To stand upright, a rocking lounger needs a support under its back that swings down by hand. Datum: its pivot, an M8 bolt between two lugs, with friction saddles made for 25.4 mm round tube.

Angles are in the chair's side view, with the chair at rest. Stowed, the support points to the foot end, 5.5° below level, and passes under a 25.4 mm cross tube 330 mm away and 6 mm lower than the pivot. It swings down 64.6°. There it must stop itself on another 25.4 mm cross tube, 50 mm from the pivot, upward and 10° towards the foot end. The bed, above that, slopes 10° up towards the head end and passes 144 mm from the pivot; keep 50 mm clear of it.

In use the chair is rocked 29.5° forward, head end up. The floor is then 502 mm below the pivot, and the foot stands 9.6° past vertical, towards the head end. While swinging, with the chair rocked 31° forward, it must pass a floor 512 mm below. A 5 mm thick rubber foot will be fitted. Load: 700 N. 10,000 a year, outdoors.

One bent tube does the work of strut, stop and handle. The saddles fix it at 25.4 mm; I choose S355 with a 1.5 mm wall.

The pivot hole is 502 mm from the foot end. With the rubber that makes 507 mm, which clears the 512 mm floor by 5 mm and still stands 9.6° past vertical at 502.

Beyond the pivot, 35 mm of straight leads into a 60° bend of 50 mm radius. The start of this bend lands on the nearer cross tube and stops the swing. The bend also lays the next 80 mm parallel to the bed, 76 mm clear of it. A 90° bend then turns the last 130 mm across the chair as a handle.

Standing off vertical, the load bends the tube at its pivot: 700 × 84 / 624 mm³ = 94 MPa. The hole lies on the neutral axis and costs little. The tube is CNC-bent, drilled and powder coated.

The model, in CadQuery:

```python
"""Prop, drawn level, with z up as when stowed.

The origin is the centre of the tube's foot end; the pivot lies at x = 502.
"""

from math import cos, radians, sin
import cadquery as cq

SMALL, SMALL_WALL = 25.4, 1.5  # the tube's diameter and wall
PIVOT_HOLE = 8.3
PROP_LEG = 502
PROP_TAIL = 35
PROP_R = 50
PROP_BEND = radians(60)

# the handle bends away from the sitter's back
leg = cq.Vector(1, 0, 0)
slope = cq.Vector(cos(PROP_BEND), 0, -sin(PROP_BEND))
handle = cq.Vector(0, 1, 0)

start = cq.Vector(0, 0, 0)
leg_end = leg * (PROP_LEG + PROP_TAIL)
slope_start = leg_end + cq.Vector(
    PROP_R * sin(PROP_BEND), 0, -PROP_R * (1 - cos(PROP_BEND))
)
slope_end = slope_start + slope * 80
handle_start = slope_end + slope * PROP_R + handle * PROP_R
handle_end = handle_start + handle * 130

path = cq.Wire.assembleEdges(
    [
        cq.Edge.makeLine(start, leg_end),
        cq.Edge.makeTangentArc(leg_end, leg, slope_start),
        cq.Edge.makeLine(slope_start, slope_end),
        cq.Edge.makeTangentArc(slope_end, slope, handle_start),
        cq.Edge.makeLine(handle_start, handle_end),
    ]
)

tube = (
    cq.Workplane("YZ")
    .circle(SMALL / 2)
    .circle(SMALL / 2 - SMALL_WALL)
    .sweep(path)
)

pivot = (
    cq.Workplane("XZ")
    .center(PROP_LEG, 0)
    .circle(PIVOT_HOLE / 2)
    .extrude(SMALL, both=True)
)

result = tube.cut(pivot)
```
